- Spreads the spring force in the friction lock of a camera lift, and keeps the slipping link from turning springs and lever.
- Centred on a fixed hub of 9.96 mm.
- Under it: a friction washer, 14.2 × 20 mm. On it: disc springs whose outer edge, 18 mm in diameter, presses with 3940 N.
- It lies in a round recess of 25 mm in an aluminium carrier. A notch opens from the recess: 6 mm wide, 2.7 mm deep, with a round end centred 13.5 mm from the hub's axis.
- The face toward the springs should lie flush with the carrier, 2 mm above the friction washer.
- Wet friction of 0.1 drags it with 3.4 N m.
- Must slide along the hub as the lock opens. Sewage; two per crawler, 300 a year.

A plain ring would turn with the link and work the lever's stud loose, so this one has a tab that reaches into the carrier's notch. It is a flat shape, laser-cut from 2 mm stainless 304 and tumbled to take off the burr that would score the friction washer.

The tab is 5.6 mm wide, with 0.2 mm to each side of the notch, and ends in a half circle 16.3 mm from the axis. It takes 3.4 N m / 13.5 mm = 250 N, or 22 MPa in shear.

Two millimetres is enough for the spring force, because the springs press at 9 mm radius and the friction washer supports that very place, from 7.1 to 10 mm. The disc is 24 mm in diameter, 0.5 mm clear of the recess all round. Its bore of 10.3 mm slides freely on the hub.

The part in FreeCAD (millimetres):

```python
"""Pressure washer."""

import FreeCAD as App
import Part
from FreeCAD import Vector

LINK_BUSH = (10, 14, 6)
CLUTCH_BORE = LINK_BUSH[0]
PRESSURE_WASHER = (24, 2)
TAB_NOTCH = (6, 2.7)
TAB_AT = 13.5
TAB_PLAY = 0.2

r = TAB_NOTCH[0] / 2 - TAB_PLAY
tab_wire = Part.Wire([
    Part.LineSegment(Vector(-r, 0, 0), Vector(-r, -TAB_AT, 0)).toShape(),
    Part.Arc(Vector(-r, -TAB_AT, 0), Vector(0, -TAB_AT - r, 0), Vector(r, -TAB_AT, 0)).toShape(),
    Part.LineSegment(Vector(r, -TAB_AT, 0), Vector(r, 0, 0)).toShape(),
    Part.LineSegment(Vector(r, 0, 0), Vector(-r, 0, 0)).toShape(),
])
tab = Part.Face(tab_wire).extrude(Vector(0, 0, PRESSURE_WASHER[1]))

washer = Part.makeCylinder(PRESSURE_WASHER[0] / 2, PRESSURE_WASHER[1])
washer = washer.fuse(tab)
bore = Part.makeCylinder(CLUTCH_BORE / 2 + 0.15, PRESSURE_WASHER[1] + 2, Vector(0, 0, -1))
washer = washer.cut(bore).removeSplitter()

result = washer
Part.show(result)
```
